- Holds two plates of a small aircraft apart and ties them together.
- The facing plate surfaces are 18 mm apart and parallel.
- An M3 x 8 screw enters from each end on the part's axis, one through a 3 mm plate and one through a 2 mm plate.
- At four of the eight places the part stands in a sleeve with a 6.6 mm bore.
- Load: eight of them share a 0.9 kg battery on the upper plate, at up to 5 g.
- Indoors and outdoors in dry air; every gram counts.
- Eight in each aircraft, 3,200 a year.

The load is small: 0.9 x 9.81 x 5 = 44 N, or 5.5 N for each of the eight. Length, square ends and sound threads matter more than strength, so 6061-T6 is enough and keeps the mass down.

I turn it from bright 6 mm bar, which leaves 0.3 mm all round in the sleeve and needs no cut on the outside. The length is 18 mm. One 2.5 mm hole runs right through, and each end is tapped M3 for 7.5 mm. The screws reach 5 and 6 mm in, so neither runs out of thread. The outer edges have 0.3 mm chamfers, so that no burr holds a plate off its seat. Both ends are alike and it can't be fitted the wrong way up. Anodising finishes it.

CAD program (OpenSCAD, mm):

```openscad
// Standoff.

$fn = 96;

standoff_d = 6;
standoff_l = 18;
standoff_tap = 7.5;
lead_in = 0.3;
bore_d = 2.5;
tap_d = 3;
eps = 0.01;

module body() {
    r = standoff_d / 2;
    rotate_extrude()
        polygon([
            [0, 0],
            [r - lead_in, 0],
            [r, lead_in],
            [r, standoff_l - lead_in],
            [r - lead_in, standoff_l],
            [0, standoff_l]
        ]);
}

module standoff() {
    difference() {
        body();
        translate([0, 0, -eps])
            cylinder(d = bore_d, h = standoff_l + 2 * eps);
        // tapped length at each end
        for (z = [-eps, standoff_l - standoff_tap])
            translate([0, 0, z])
                cylinder(d = tap_d, h = standoff_tap + eps);
    }
}

standoff();
```
